This is the service cover on the back of a laboratory oven; behind it are a probe, pipes, an insulated chamber and the heaters' 220 V leads. It lies flush in an opening of 522.4 x 476.4 with R2 corners.

Datum is the opening's centre. Ledges welded behind the top and bottom edges support the cover, 1 mm below the panel's outer face. They reach inward to 213 above and below the centre. Each holds two M4 nuts, at x = ±245 and y = ±222. Being welded, the nuts may sit some tenths of a millimetre off. Nothing supports the two upright edges. Along these, 25 mm behind the outer face is free.

It carries only its own weight and the push of a hand, and comes off with a screwdriver. Because of the 220 V leads it must be earthed to the cabinet: a serrated lock washer M4, 8 mm across, goes under each screw head. The room is a normal laboratory. We build 1,200 ovens a year.

Flush means the sheet must be as thick as the ledges lie deep, so 1 mm, and DC01 folds and coats well. At 520 x 474 it leaves a gap of 1.2 mm all round, which takes up the coat and the welded opening's errors.

A flat 1 mm sheet would flap along its free upright edges. Each gets a flange 10 mm deep, folded inward, where 25 mm is free. The flanges are 418 mm long and stop 28 mm short of the top and bottom edges, 4 mm clear of the ledges. The other two edges lie on the ledges and stay flat, so there are only two bends, with relief cuts at their ends.

The four holes are 5.5 mm for M4. That gives 0.75 mm of play each way for nuts in welded ledges, and an 8 mm screw head still covers the hole. The serrated washer under it is as wide, and bites through the coat round the hole, so that screw, nut and ledge earth the cover. It must not be left out when the cover is put back.

The model, in OpenSCAD:

```openscad
// Rear cover.

$fn = 96;

SHELL_T = 1;
RELIEF = 1.5;
RELIEF_DEPTH = 3;
COVER_SCREW_IN = 15;
COVER_W = 520;
COVER_H = 474;
LEDGE_IN = 24;
COVER_FLANGE = 10;
COVER_HOLE = 5.5;  // wide for M4, as the nuts sit in welded ledges
FLANGE_END = LEDGE_IN + 4;  // the covers' side flanges pass between the ledges
eps = 0.01;

// Block below y = 0 with its two upper corners rounded.
module round_top(w, h, r) {
    hull() {
        for (x = [-1, 1])
            translate([x * (w / 2 - r), -r]) circle(r);
        translate([-w / 2, -h]) square([w, eps]);
    }
}

// Section of sheet bent down at both ends; the inside radius is t.
module bent(w, h, t) {
    difference() {
        round_top(w, h, 2 * t);
        translate([0, -t]) round_top(w - 2 * t, h, t);
    }
}

// Its face lies on z = 0, and a flange stiffens each upright edge.
module flanged_cover(w, h) {
    stiff = h - 2 * FLANGE_END;
    translate([0, 0, -SHELL_T])
        linear_extrude(SHELL_T)
            difference() {
                offset(r = SHELL_T) offset(delta = -SHELL_T)
                    square([w, h], center = true);
                for (x = [-w / 2, w / 2])
                    translate([x, 0])
                        square([2 * RELIEF_DEPTH, stiff + 2 * RELIEF], center = true);  // bend reliefs
            }
    rotate([90, 0, 0])
        linear_extrude(stiff, center = true)
            bent(w, COVER_FLANGE, SHELL_T);
}

difference() {
    flanged_cover(COVER_W, COVER_H);
    for (x = [-1, 1], y = [-1, 1])
        translate([x * (COVER_W / 2 - COVER_SCREW_IN), y * (COVER_H / 2 - COVER_SCREW_IN), -SHELL_T - eps])
            cylinder(d = COVER_HOLE, h = SHELL_T + 2 * eps);
}
```
